Two parallel side plates form the frame of a crawler's drive module. This part ties them together at the tail and keeps them from racking.

- The side plates are 6 mm thick and their inner faces stand 86 mm apart.
- Each has two 5.5 mm holes, 40 mm apart in height. The point midway between them is the datum.
- Room: 31 mm below the datum to the plates' lower edge, 44 mm above it to a handle, and 7 mm behind it to the plates' rear edge.
- Load: no drive force. When the module is lifted or laid on its side, its 330 N may act across the plates.
- Outdoors, in grit and spray. The machine is over its mass target, so every gram counts.
- 120 a year, two per machine.

Racking is resisted by height, so the plate uses most of the room: 60 mm high, 86 mm long to fit between the side plates, and 10 mm thick. It is milled from 6061-T6, tumbled and anodised. Milling also makes both end faces square and parallel, and these set the side plates' distance.

Each end has two M5 threads, 40 mm apart and 12 mm deep. Screws come in from outside through the side plates, and 10 mm of thickness leaves 2.5 mm of metal on each side of a thread.

The load is small, so two slots, 48 × 14 mm, lighten the middle. They leave a 12 mm web between them, 10 mm along each edge and 19 mm at each end. The ends stay that long because the threaded holes, with their drill points, run about 15 mm in.

CAD program (CadQuery, mm):

```python
"""Tail plate, drawn lying flat: in the machine its X runs across the side plates, its Y up and its Z to the rear.

Its origin is its middle, halfway between the datums of the two side plates.
"""

import math
import cadquery as cq

PITCH = {3: 0.5, 4: 0.7, 5: 0.8, 6: 1, 8: 1.25, 12: 1.5, 16: 1.5, 25: 1.5}
DRILL_POINT = 140
INSIDE = 43
TAIL_T = 10
TAIL_H = 60
TAIL_PITCH = 40


def tapped(place, d, depth):
    """Blind tapped hole along -X from place, drilled three pitches deeper than the thread."""
    pitch = PITCH[d]
    core, floor = round(d - pitch + 0.01, 1), depth + 3 * pitch
    point = core / 2 / math.tan(math.radians(DRILL_POINT / 2))
    return (
        cq.Workplane("XY", origin=place)
        .polyline([
            (0, 0),
            (0, d / 2),
            (-depth, d / 2),
            (-depth, core / 2),
            (-floor, core / 2),
            (-floor - point, 0),
        ])
        .close()
        .revolve(360, (0, 0, 0), (1, 0, 0))
    )


plate = (
    cq.Workplane("XY")
    .rect(2 * INSIDE, TAIL_H)
    .pushPoints([(0, -13), (0, 13)])
    .slot2D(48, 14)
    .extrude(TAIL_T / 2, both=True)
)

holes = (
    tapped((INSIDE, TAIL_PITCH / 2, 0), 5, 12)
    .mirror("YZ", union=True)
    .mirror("XZ", union=True)
)

result = plate.cut(holes)
```
